Ten disc magnets, with alternating poles, stand on a steel plate and pass torque through a wall to a matching set. Design the piece that spaces them and drives them round.

- Magnets: 18 mm across, 8 mm high, evenly spaced on a 70 mm circle.
- Plate: 88 mm across. A hub's end lies flush in its 28 mm bore, and the piece rests on both.
- Three M4 screws on a 39 mm circle go through piece and plate into the hub. One of them lies in line with a magnet. Their heads are 7.6 mm across and 2.2 mm high.
- An M5 screw on the axis, with a head 2.8 mm high, clamps the piece and the hub to the shaft.
- Nothing may stand above the magnets or outside the plate.
- Torque at slip is 3.1 N m.
- It runs dry, in a sealed hull. We need 3,000 a year.

A steel spacer would short the flux between neighbouring poles, so this one is aluminium. It is flat, so it is laser cut from 3 mm 5052 sheet and tumbled. At 3 mm the highest screw head ends 5.8 mm above the plate, below the magnets' 8 mm.

The magnets reach the plate's edge, which leaves no room for a closed rim outside them. The disc therefore stops at 78 mm and its ten 18.3 mm pockets are open outward. Each opening is 17.3 mm wide, less than a magnet, so none can slide out.

At slip the magnets share 3.1 / 0.035 = 89 N, about 9 N each. The web between two pockets is 3.3 mm at its narrowest, ample for that. The centre hole is 5.5 mm and the three others 4.5 mm, plain clearance for their screws.

The model, in CadQuery:

```python
"""Magnet star. Spaces and drives the dry magnets. Its middle lies on the hub, under the shaft's end screw."""

import cadquery as cq

MAGNETS = 10
MAGNET_D = 18
MAGNET_R = 35
PLATE_SCREW_R = 19.5
STAR_R = 39
STAR_T = 3
CLEAR_4 = 4.5
CLEAR_5 = 5.5

star = (
    cq.Workplane("XY")
    .circle(STAR_R)
    .extrude(STAR_T)
    .faces(">Z")
    .workplane(origin=(0, 0, 0))
    .hole(CLEAR_5)
    .faces(">Z")
    .workplane(origin=(0, 0, 0))
    .polarArray(PLATE_SCREW_R, 90, 360, 3)
    .hole(CLEAR_4)
    .faces(">Z")
    .workplane(origin=(0, 0, 0))
    .polarArray(MAGNET_R, 90, 360, MAGNETS)
    .hole(MAGNET_D + 0.3)
)

result = star
```
